This is the rear half of a toy robot's body, 100,000 a year for indoor use; measured from the floor on the neck's axis, with y to the rear, it meets the front shell at y = 0, where six screw posts 5.4 mm across, each with a 4.4 mm spigot that enters this half by 1.2 mm, stand at x, z = ±51.5, 257; ±51.5, 220 and ±35, 182.5. It holds five upright AA cells (14.5 x 50.5 mm) between sprung contact plates 0.5 mm thick, behind a door with tabs at 38, 205 and 38, 235 and a 2.6 mm screw at -42.2, 240, and a circuit board with holes at ±21, 191 and ±21, 237. It also forms half of the bearings for the neck's 22 mm journal and, at z = 238.5, for each arm's journals, 20 mm across at x = 61 and 14 mm at x = 44.5, which take 8 N m when a hand is pulled sideways. A slide switch is screwed in at ±7.6, 181. Ribs at x = ±16 hold the rear edges of two plates 2 mm thick, the neck's with its underside at z = 247.2 and the pelvis's at z = 153; two more ribs stop the head's turn, and the legs swing in openings below z = 175.

Bay, bearings and bosses in one piece call for injection moulding, in ABS with a 1.8 mm wall. The shell parts at y = 0, through the middle of every journal, so each bearing is an open half bore that needs no slide: 22.4 mm at the neck, 20.3 and 14.3 mm at the arms.

The arm's 8 N m over 16.5 mm puts 485 N on each bearing. On the inner rib, at least 1.4 mm thick, that is 485 / (14 x 1.4) = 25 MPa, which ABS bears.

The cells stand at 15 mm pitch in a bay 75 mm wide, with low ribs between them. The contact faces lie 56.2 mm apart, which leaves 5.7 mm for each cell's spring and the 0.8 mm contact dimple at its other end. The cells stand alternately up and down, which a plain bay wouldn't tell, and a toy with several replaceable cells must show their shape, polarity and voltage. So each cell's place has a cell's outline, at 0.6 of its size, sunk 0.3 mm into the bay's floor: plus up at x = 0 and ±30, plus down at x = ±15. Plus and minus signs 5 mm across stand in each outline, and "AA 1.5 V" in the middle one, no higher than the floor, because a cell, with its axis at y = 36.7, clears the floor at y = 29.4 by only 36.7 - 7.25 - 29.4 = 0.05 mm. The floor is 1.6 mm thick and keeps 1.3 mm under the outlines. The pockets for the door's tabs are cored through the bay's floor, with sides leaning 4 degrees where the steel shuts off.

Screws enter from behind through 5.6 mm wells and bear 3 mm from the joint, so an 8 mm screw reaches 5 mm past the joint into the front's post.

The part in CadQuery (millimetres):

```python
"""Torso rear."""

import math
import cadquery as cq

WALL = 1.8  # head and torso shells
DRAFT, FINE, LEAST = 1.0, 0.65, 0.55  # degrees: walls; long bosses and core pins; faces that guide
SHUT_OFF = 4  # degrees: where the steel of one mould half shuts on the other
GATE_ROOM = 0.6  # kept free in front of what a gate leaves on a piece
SLOPE = math.tan(math.radians(DRAFT))
CORNER_R, ROOT_R = 0.8, 0.5  # inside corners: between walls; at the roots of ribs and bosses


def blend(rows):
    """Returns the row at any share 0 to 1 of the way, on curves through the rows that never overshoot them."""
    steps = [math.hypot(b[0] - a[0], max(abs(v - u) for u, v in zip(a[1:], b[1:]))) for a, b in zip(rows, rows[1:])]
    rates = [[(v - u) / h for u, v in zip(a, b)] for a, b, h in zip(rows, rows[1:], steps)]
    slopes = [rates[0], *([(p + q) / 2 if p * q > 0 and 0.2 < p / q < 5 else 2 * p * q / (p + q) if p * q > 0 else 0 for p, q in zip(a, b)] for a, b in zip(rates, rates[1:])), rates[-1]]

    def row(share):
        s, k = share * sum(steps), 0
        while k < len(steps) - 1 and s > steps[k]:
            s, k = s - steps[k], k + 1
        t, h = s / steps[k], steps[k]
        return [(1 + 2 * t) * (1 - t) ** 2 * a + t * (1 - t) ** 2 * h * p + t * t * (3 - 2 * t) * b + t * t * (t - 1) * h * q for a, b, p, q in zip(rows[k], rows[k + 1], slopes[k], slopes[k + 1])]

    return row


def sculpt(rows, full=2.0, grow=0.0, count=13):
    """A smooth solid through rows (z, x0, x1, y0, y1), from the lowest up; it is widest at y = 0, where its mould parts.
    full: 2 an ellipse, 4 nearly square, or one figure for each quarter; grow: an even offset."""
    row, round_count = blend(rows), 20

    def spot(share, turn):
        z, x0, x1, y0, y1 = row(share)
        c, d, middle = math.cos(turn), math.sin(turn), (x0 + x1) / 2
        power = full[int(turn % math.tau / math.tau * 4) % 4] if isinstance(full, tuple) else full
        r = 1.0
        for _ in range(12):
            r /= (abs(r * c) ** power + abs(r * d) ** min(power, 2.4)) ** (1 / power)
        return cq.Vector(middle + r * c * (x1 - middle if c > 0 else middle - x0), r * d * (y1 if d > 0 else -y0), z)

    sections = []
    for k in range(count):
        share, points = k / (count - 1), []
        for turn in ((i + 2.5) * math.tau / round_count for i in range(round_count)):
            out = (spot(share, turn + 0.05) - spot(share, turn - 0.05)).cross(spot(share + 0.02, turn) - spot(share - 0.02, turn))
            points.append(spot(share, turn) + out.normalized() * grow)
        if k in (0, count - 1):
            level = sum(p.z for p in points) / round_count
            points = [cq.Vector(p.x, p.y, level) for p in points]
        spline = cq.Edge.makeSpline(points, periodic=True, parameters=[float(i) for i in range(round_count + 1)])
        sections.append(cq.Wire.assembleEdges([spline]))
    return cq.Solid.makeLoft(sections)


def twin(points):
    """Half an outline, completed by its mirror image in the first coordinate."""
    return [*points, *((-p[0], *p[1:]) for p in points[::-1] if p[0])]


def lay(axis, level, u, v):
    """The point (u, v) of an outline seen along axis: u, v are y, z along X; x, z along Y; x, y along Z."""
    return cq.Vector(*{"X": (level, u, v), "Y": (u, level, v), "Z": (u, v, level)}[axis])


def shifted(points, by):
    """The corners of an outline moved outward by a distance."""
    count, out = len(points), []
    hand = math.copysign(1, sum(p[0] * q[1] - q[0] * p[1] for p, q in zip(points, [*points[1:], points[0]])))
    for k, p in enumerate(points):
        a, b = ((cq.Vector(*q[:2]) - cq.Vector(*o[:2])).normalized() for o, q in ((points[k - 1], p), (p, points[(k + 1) % count])))
        move = cq.Vector(a.y + b.y, -a.x - b.x) * (hand * by / (1 + a.dot(b)))
        out.append((p[0] + move.x, p[1] + move.y, *(max(r + by * hand * math.copysign(1, a.cross(b).z), 0.15) for r in p[2:] if r)))
    return out


def rim(points, axis, level):
    """A closed wire through corners (u, v) or (u, v, radius)."""
    spots = [lay(axis, level, *p[:2]) for p in points]
    ends, edges = [], []
    for k, (p, here) in enumerate(zip(points, spots)):
        a, b = (spots[k - 1] - here).normalized(), (spots[(k + 1) % len(spots)] - here).normalized()
        half_angle, r = a.getAngle(b) / 2, p[2] if len(p) > 2 else 0
        reach = r / math.tan(half_angle)
        ends.append((here + a * reach, here + (a + b).normalized() * (r / math.sin(half_angle) - r), here + b * reach))
    for k, (start, middle, end) in enumerate(ends):
        edges.append(cq.Edge.makeLine(ends[k - 1][2], start))
        if (end - start).Length > 1e-6:
            edges.append(cq.Edge.makeThreePointArc(start, middle, end))
    return cq.Wire.assembleEdges(edges)


def prism(points, axis, root, tip, draft=DRAFT, true_at=None):
    """An outline drawn out along axis from root to tip, narrowing by its draft; it has its sizes at the tip, or at true_at."""
    if not draft:
        return cq.Solid.extrudeLinear(rim(points, axis, root), [], lay(axis, tip - root, 0, 0))
    rate = math.copysign(1, tip - root) * math.tan(math.radians(draft))
    true_at = tip if true_at is None else true_at
    return cq.Solid.makeLoft([rim(shifted(points, (true_at - level) * rate), axis, level) for level in (root, tip)], True)


def oblong(u0, u1, v0, v1, r=0):
    return [(u0, v0, r), (u1, v0, r), (u1, v1, r), (u0, v1, r)]


def slab(x0, x1, y0, y1, z0, z1):
    return cq.Solid.makeBox(abs(x1 - x0), abs(y1 - y0), abs(z1 - z0), cq.Vector(min(x0, x1), min(y0, y1), min(z0, z1)))


def peg(axis, at, root, tip, d, draft=DRAFT):
    """A round boss or cored hole along axis at (u, v): d across at its tip, wider by its draft at the root."""
    start, way = lay(axis, root, *at), lay(axis, tip - root, 0, 0)
    if not draft:
        return cq.Solid.makeCylinder(d / 2, way.Length, start, way)
    return cq.Solid.makeCone(d / 2 + way.Length * math.tan(math.radians(draft)), d / 2, way.Length, start, way)


def floored(hollow, floor):
    """A hollow, rounded where its walls meet its floor, which lies at that y."""
    return hollow.fillet(CORNER_R, [edge for edge in hollow.Edges() if abs(edge.Center().y - floor) < 1e-4])


def pocket(points, mouth, floor, draft=DRAFT, true_at=None):
    """A prism along Y to be cut out, with a rounded floor."""
    return floored(prism(points, "Y", mouth, floor, draft, true_at), floor)


def off_parting(edges):
    return [edge for edge in edges if abs(edge.Center().y) > 0.01]


def rooted(room, *features):
    """A half shell's hollow less ribs or bosses, whose roots are rounded."""
    rest = room.cut(*features).clean()
    # the roots are the edges that neither the hollow nor the features had before
    known = cq.Compound.makeCompound([edge for shape in (room, *features) for edge in shape.Edges()])
    roots = [edge for edge in off_parting(rest.Edges()) if cq.Vertex.makeVertex(*edge.positionAt(0.5).toTuple()).distance(known) > 1e-3]
    return rest.fillet(ROOT_R, roots).clean()


def turned(points):
    """A body of revolution about X from corners (radius, height) or (radius, height, corner radius); its seam lies at 45 degrees."""
    solid = cq.Solid.revolve(rim(points, "Y", 0), [], 360, cq.Vector(0, 0, 0), cq.Vector(0, 0, 1))
    return solid.rotate(cq.Vector(0, 0, 0), cq.Vector(0, 0, 1), 45).rotate(cq.Vector(0, 0, 0), cq.Vector(0, 1, 0), 90)


def pair(*shapes):
    """The shapes and their mirror images on the other side."""
    return [*shapes, *(shape.mirror("YZ") for shape in shapes)]


def group(*shapes):
    """Several shapes on one workplane, to be joined or cut at once."""
    return cq.Workplane("XY").newObject(shapes)


def half(way):
    """All that lies on one side of the parting plane."""
    return prism(oblong(-400, 400, -400, 400), "Y", 0, way * 200, 0)


def vee(rows, axis):
    """A solid between two levels (low, high) of axis, X or Z, that narrows by the draft on both sides of y = 0."""
    low, high = rows
    lean = 90 * SLOPE
    points = [(-90, low + lean), (0, low), (90, low + lean), (90, high - lean), (0, high), (-90, high - lean)]
    return prism(points, "X", -120, 120, 0) if axis == "Z" else prism([p[::-1] for p in points], "Z", -400, 400, 0)


PILOT, CLEAR, WELL, WELL_BOSS = 2.0, 2.9, 5.6, 8.4
SMALL_PILOT = 1.7
SMALL_BOSS = 4.6
SPIGOT_D, SPIGOT_H, SEAT = 4.4, 1.2, 3.0  # a boss enters the well's boss by SPIGOT_H; the screw's head bears at SEAT


def pilot(at, mouth, floor, d=PILOT):
    """A cored hole along Y for a tapping screw, d across 3 mm inside its mouth."""
    start = mouth - math.copysign(0.5, floor - mouth)
    return peg("Y", at, start, floor, d - 2 * (abs(floor - mouth) - 3) * math.tan(math.radians(FINE)), FINE)


def bosses(sites):
    """The screw bosses of the half shell."""
    return [peg("Y", at, 70, -1, WELL_BOSS, FINE) for at in sites]


def wells(sites):
    return [tool for at in sites for tool in (peg("Y", at, 75, SEAT, WELL, FINE), peg("Y", at, -1, 4, CLEAR, 0), peg("Y", at, -2, SPIGOT_H, SPIGOT_D + 0.2))]


def strip(points, width):
    """The outline of a narrow strip along a line of corners (u, v)."""
    sides = [[], []]
    for k, p in enumerate(points):
        legs = [(cq.Vector(*q) - cq.Vector(*o)).normalized() for o, q in ((points[max(k - 1, 0)], p), (p, points[min(k + 1, len(points) - 1)])) if o != q]
        a, b = legs[0], legs[-1]
        move = cq.Vector(a.y + b.y, -a.x - b.x) * (width / 2 / (1 + a.dot(b)))
        for side, way in zip(sides, (1, -1)):
            side.append((p[0] + way * move.x, p[1] + way * move.y))
    return sides[0] + sides[1][::-1]


CHEST_ROWS = ((164, -31, 31, -22, 20), (177, -41.5, 41.5, -32, 27), (190, -46.5, 46.5, -38, 30), (203, -50.5, 50.5, -40.5, 31), (218, -53.5, 53.5, -41, 32), (235, -54, 54, -40.5, 32), (247, -50, 50, -37.5, 31), (255, -42, 42, -31, 27), (259.5, -27, 27, -18, 17))
PELVIS_ROWS = ((126.5, -6, 6, -6, 6), (128.5, -19, 19, -17, 16), (134.5, -33, 33, -26, 24), (146, -47, 47, -32, 29.5), (160, -56, 56, -33.5, 31.5), (171, -57.5, 57.5, -32, 31), (178, -51.5, 51.5, -28, 27.5), (186, -39, 39, -21, 21))
LEG_OPENING = [(13, 118), (13.5, 131, 6), (33.4, 146.6, 60), (59, 174.6), (70, 174.6), (70, 118)]
COLLAR_R, COLLAR_TOP, JOURNAL_D = 32.5, 264, 22
SHOULDER_Z, SHOULDER_FACE = 238.5, 62
SHOULDER_D, SHOULDER_END_D, SHOULDER_RIB = 20, 14, 43.6  # an arm's trunnion runs in the shoulder's face and in a rib further in
SHOULDER_BORE, COLLAR_BORE = SHOULDER_D + 0.3, JOURNAL_D + 0.4
NECK_STOP = (13.3, 16.1, 256)  # inner and outer face and underside of the ribs that stop the head
TORSO_SCREWS = twin([(51.5, 257), (51.5, 220), (35, 182.5)])
PACK = [(-42, 252.5, 2.5), (-40.8, 187.5, 2.5), (40.8, 187.5, 2.5), (42, 252.5, 2.5)]
HOOD, HOOD_BACK = twin([(41.2, 246), (41.2, 258.6, 4), (0, 261.2, 200)]), 42  # the pack rises to the collar
BACK, DOOR_T, BAY_FLOOR, BAY_HALF, BAY_LOW, BAY_HIGH = 46, 1.8, 29.4, 37.7, 191.5, 248.7  # takes five AA cells, IEC LR6
CELL_PITCH = 15
CELL_Y = 36.7
CONTACT_T = 0.5
CONTACT_H = 11
LIP = 1.19
DOOR_SCREW, DOOR_TABS = (-42.2, 240), (205, 235)
DOOR_COLLAR = (6, 3)
CELL_GAPS = [k * CELL_PITCH for k in (-1.5, -0.5, 0.5, 1.5)]
DOOR_LEDGE, DOOR_SKIRT = 39.2, (38.6, 37.3, 9)  # the skirt under the door's free edge: outer and inner face, depth
SWITCH_Z, SWITCH_Y, SWITCH_SCREWS = 181, 29.5, twin([(7.6, 181)])
PELVIS_SEAM = 0.8
MAIN_SCREWS, MAIN_Y = twin([(21, 191), (21, 237)]), 21.4
NECK_PLATE_Z, PELVIS_PLATE_Z, PLATE_T, FORK_X, PLATE_END = 247.2, 153, 2, 16, 23
NECK_FORK, PELVIS_FORK = (0.7, 3.5), (1, 4.5)  # half thickness, height of a prong


def chest_form(grow=0.0):
    return sculpt(CHEST_ROWS, (3, 3, 3.5, 3.5), grow)


def pelvis_form(grow=0.0):
    return sculpt(PELVIS_ROWS, 2.6, grow)


def trunk(grow=0.0):
    return chest_form(grow).fuse(pelvis_form(grow))


def torso_skin(grow=0.0):
    bead = [(25.6 + grow, 57 - grow * 0.3), (27.4 + grow, 58 - grow * 0.3, 1.2), (27.4 + grow, SHOULDER_FACE + 1 + grow, 2.4)] if grow > -1 else [(25.6 + grow, SHOULDER_FACE + 1 + grow)]
    barrel = turned([(0, 22), (22 + grow, 22), *bead, (0, SHOULDER_FACE + 1 + grow)]).moved(cq.Location(cq.Vector(0, 0, SHOULDER_Z)))
    barrel = barrel.intersect(vee((0, SHOULDER_FACE + 0.2 + grow), "X")).clean()
    collar = peg("Z", (0, 0), 246, 270, 2 * (COLLAR_R + grow), 0).rotate(cq.Vector(0, 0, 0), cq.Vector(0, 0, 1), 50)
    collar = collar.intersect(vee((200, COLLAR_TOP + grow), "Z")).clean()
    body = trunk(grow).intersect(vee((PELVIS_ROWS[0][0] + 0.1 - grow, 300), "Z")).clean()
    return body.fuse(*pair(barrel), collar)


def torso_room():
    """The hollow of the shell, rounded under the collar's top and behind the shoulders' faces."""
    room = torso_skin(-WALL).intersect(half(1)).clean()
    ends = [edge for edge in off_parting(room.Edges()) if edge.Center().z > COLLAR_TOP - WALL - 1 or abs(edge.Center().x) > SHOULDER_FACE - WALL - 1]
    return room.fillet(CORNER_R, ends)


def forks(level, half_t, prong):
    """Two ribs with a notch, between which a plate is trapped."""
    rib = prism(oblong(FORK_X - half_t, FORK_X + half_t, level - prong, level + PLATE_T + prong), "Y", 45, PLATE_END - 3.5)
    notch = prism(oblong(0, 30, level - 0.05, level + PLATE_T + 0.05), "Y", 10, PLATE_END + 0.1)
    return pair(rib.cut(notch).clean())


def torso_fittings():
    """The ribs that bear the arms, and the forks for the pelvis."""
    bearing = prism(oblong(SHOULDER_RIB + 0.2, SHOULDER_RIB + 1.6, SHOULDER_Z - 14, SHOULDER_Z + 30), "Y", 45, -1, FINE)
    return [*pair(bearing), *forks(PELVIS_PLATE_Z, *PELVIS_FORK)]


def torso_bores():
    return [*pair(peg("X", (0, SHOULDER_Z), 57, 70, SHOULDER_BORE, 0)), peg("X", (0, SHOULDER_Z), -50, 50, SHOULDER_END_D + 0.3, 0), peg("Z", (0, 0), 260, 270, COLLAR_BORE, 0)]


def leg_openings():
    return pair(prism(LEG_OPENING, "Y", -1, 50, true_at=25))


def pelvis_seam(top):
    """A fine ridge down the middle of the pelvis."""
    return pelvis_form(0.35).intersect(prism(oblong(-PELVIS_SEAM / 2, PELVIS_SEAM / 2, 128.5, top), "Y", 8, 40, LEAST, true_at=25)).clean()


def door_outline(grow=0.0):
    x, z = DOOR_SCREW
    return shifted([(-DOOR_LEDGE, 189.6, 1), (BAY_HALF - 0.1, 189.6, 1), (BAY_HALF - 0.1, 250.6, 1), (-DOOR_LEDGE, 250.6, 1), (-DOOR_LEDGE, z + 3.3), (x - 3.3, z + 3.3, 3), (x - 3.3, z - 3.3, 3), (-DOOR_LEDGE, z - 3.3)], grow)


def door_collar(grow, end):
    """Under the door's ear, from round its screw to x = end."""
    (x, z), r = DOOR_SCREW, DOOR_COLLAR[0] / 2 + grow
    return [(x - r, z - r, r - 0.1), (end, z - r), (end, z + r), (x - r, z + r, r - 0.1)]


def contact_seats(cells, floor, top, ends):
    """T-slots in a bay's end walls for (x, width, end) contact plates, which are a little wider and bite in."""
    lean, tools = (top - floor) * math.tan(math.radians(LEAST)), []
    for x, width, end in cells:
        face, back = ends[end], 1 if end else -1
        tools.append(prism([(floor, face), (top, face - back * lean), (top, face + back * (CONTACT_T + lean)), (floor, face + back * CONTACT_T)], "X", x - width / 2 + 0.03, x + width / 2 - 0.03, 0))
        tools.append(prism(oblong(x - width / 2 + 1.1, x + width / 2 - 1.1, face + back * 0.2, face - back * 1.8), "Y", top, floor, FINE))
    return tools


BRIDGE_W = 25
END_W = 10
MARK_Z, MARK_DEPTH, MARK_LINE = (BAY_LOW + BAY_HIGH) / 2, 0.3, 0.6  # the cells' marks: middle, depth of the outline, width of signs and letters
MARK_SHAPE = twin([(1.6, 15.5), (1.6, 14.7), (4.35, 14.7), (4.35, -14.8)])  # an AA cell at 0.6 of its size, plus up
CELL_WAYS = [((k - 2) * CELL_PITCH, (-1) ** k) for k in range(5)]  # x of each cell, and 1 for plus up or -1 for plus down
BAY_CONTACTS = [(-2 * CELL_PITCH, END_W, 0), (2 * CELL_PITCH, END_W, 1), (-1.5 * CELL_PITCH, BRIDGE_W, 1), (-0.5 * CELL_PITCH, BRIDGE_W, 0), (0.5 * CELL_PITCH, BRIDGE_W, 1), (1.5 * CELL_PITCH, BRIDGE_W, 0)]


def cell_marks():
    """Sunk outlines of the cells, in which their signs stand, and AA 1.5 V in the middle one; seen from behind, x runs to the left."""
    signs = [line for x, way in CELL_WAYS for line in ([(x - 2.5, 11), (x + 2.5, 11)], [(x - 2.5, -11), (x + 2.5, -11)], [(x, way * 11 - 2.5), (x, way * 11 + 2.5)])]
    size = [line for x in (1.75, -1.75) for line in ([(x - 1.2, 1.4), (x, 4.6), (x + 1.2, 1.4)], [(x - 0.9, 2.3), (x + 0.9, 2.3)])]
    one, point = [(3.4, -2.4), (2.7, -1.7), (2.7, -4.3)], [(1.7, -4.3), (1.7, -3.7)]
    five = [(-0.65, -1.4), (0.65, -1.4), (0.65, -2.5), (-0.65, -2.5), (-0.65, -4), (0.65, -4)]
    volt = [(-1.6, -1.4), (-2.5, -3.5), (-3.4, -1.4)]
    cells = [prism([(x + u, MARK_Z + way * v) for u, v in MARK_SHAPE], "Y", BAY_FLOOR + 0.5, BAY_FLOOR - MARK_DEPTH, 0) for x, way in CELL_WAYS]
    lines = [prism(strip([(u, MARK_Z + v) for u, v in line], MARK_LINE), "Y", BAY_FLOOR + 1, BAY_FLOOR - 1, 0) for line in (*signs, *size, one, point, five, volt)]
    return group(*cells).cut(group(*lines)).solids().vals()


def tab_pockets():
    """They are cored through the bay's floor; the three sides that face the bay lean, so that the mould shuts on them."""
    root, top = 26, BACK - DOOR_T
    lean, draft = ((top - root) * math.tan(math.radians(angle)) for angle in (SHUT_OFF, FINE))

    def outline(tab, a, b):
        return oblong(BAY_HALF - 0.5 - a, BAY_HALF + 1.5 + b, tab - 4.2 - a, tab + 4.2 + a)

    rooms = (0.2, GATE_ROOM)  # the door is gated on its upper tab
    return [cq.Solid.makeLoft([rim(outline(tab, lean, room + draft), "Y", root), rim(outline(tab, 0, room), "Y", top)], True) for tab, room in zip(DOOR_TABS, rooms)]


pads = [prism(oblong(38, 43, low, high, 1), "Y", 20, 41) for low, high in ((204, 219), (229, 246))]
housing, loop = oblong(-11.8, 11.8, 176.5, 190, 1.5), twin([(15, 175, 1), (15, 170, 2), (9, 166, 2)])
bay, stops = prism(shifted(PACK, -1), "Y", 50, BAY_FLOOR - 1.6), pair(prism(oblong(*NECK_STOP, 266), "Y", HOOD_BACK, -1, LEAST))
hood_room = prism(shifted(HOOD, -WALL), "Y", 0, HOOD_BACK - WALL, true_at=HOOD_BACK).cut(bay).clean()
housing_room = prism(shifted(housing, -1.4), "Y", 15, SWITCH_Y + 4.7).cut(bay).clean()

room = (
    cq.Workplane(obj=rooted(torso_room(), *torso_fittings(), *stops))
    .union(group(pocket(shifted(PACK, -WALL), 8, BAY_FLOOR - 1.5, true_at=BACK)))
    .cut(bay)
    .union(group(floored(hood_room, HOOD_BACK - WALL), floored(housing_room, SWITCH_Y + 4.7)))
)
room = cq.Workplane(obj=rooted(room.val(), *forks(NECK_PLATE_Z, *NECK_FORK))).cut(
    group(
        *bosses(TORSO_SCREWS),
        *stops,
        *(peg("Y", at, 30, MAIN_Y, SMALL_BOSS) for at in MAIN_SCREWS),
        *(peg("Y", at, 40, SWITCH_Y, 4.2) for at in SWITCH_SCREWS),
    )
)

shell = (
    cq.Workplane(obj=torso_skin())
    .union(group(prism(PACK, "Y", 6, BACK), prism(HOOD, "Y", 6, HOOD_BACK), peg("Y", DOOR_SCREW, 20, BACK, 9), prism(housing, "Y", 14, SWITCH_Y + 6.3), *pair(*pads)))
    .union(group(pelvis_seam(157.5)))
    .union(group(prism(loop, "Y", 22, 39).cut(prism(shifted(loop, -1.5), "Y", 40, 31.5))))
    .union(group(prism(oblong(-4.6, 4.6, 158, 165.5, 0.6), "Y", 25, 34).cut(prism(oblong(-3, 3, 159.5, 164), "Y", 35, 31))))
    .cut(room)
    .cut(half(-1))
    .cut(group(*torso_bores(), *leg_openings(), *wells(TORSO_SCREWS)))
)

# the bay for the cells, with its door's seat, ribs and contacts
shell = (
    shell.cut(
        group(
            pocket(oblong(-BAY_HALF + 0.25, BAY_HALF - 0.25, BAY_LOW + CONTACT_T + LIP, BAY_HIGH - CONTACT_T - LIP, 1), 50, BAY_FLOOR, LEAST),
            prism(door_outline(0.15), "Y", BACK - DOOR_T, 50, 0),
        )
    )
    .union(group(*(prism(oblong(x - 0.6, x + 0.6, 202, 238), "Y", BAY_FLOOR - 0.5, BAY_FLOOR + 3.2) for x in CELL_GAPS)))
    .cut(group(*contact_seats(BAY_CONTACTS, CELL_Y - CONTACT_H / 2, BACK, (BAY_LOW + CONTACT_T, BAY_HIGH - CONTACT_T))))
    .cut(group(*(slab(x - 2, x + 2, 25, 31.5, *((BAY_HIGH, BAY_HIGH - 2.2) if end else (BAY_LOW, BAY_LOW + 2.2))) for x, _, end in BAY_CONTACTS[:2])))
    .cut(group(*tab_pockets(), prism(door_collar(0.3, -BAY_HALF + 2), "Y", 47, BACK - DOOR_T - DOOR_COLLAR[1])))
    .cut(prism(oblong(-DOOR_LEDGE - 0.3, 0.8 - BAY_HALF, BAY_LOW - 0.4, BAY_HIGH + 0.4), "Y", 47, BACK - DOOR_T - DOOR_SKIRT[2], LEAST, true_at=BACK))
)

# screw holes, the switch's slot and the cells' marks
shell = shell.cut(
    group(
        pilot(DOOR_SCREW, BACK - DOOR_T - DOOR_COLLAR[1], 26),
        *(pilot(at, MAIN_Y, BAY_FLOOR - 1.2, SMALL_PILOT) for at in MAIN_SCREWS),
        *(pilot(at, SWITCH_Y, SWITCH_Y + 5, SMALL_PILOT) for at in SWITCH_SCREWS),
    )
).cut(group(prism(oblong(-3.2, 3.2, SWITCH_Z - 1.8, SWITCH_Z + 1.8), "Y", 30, 40, 0), *cell_marks()))

result = shell
```
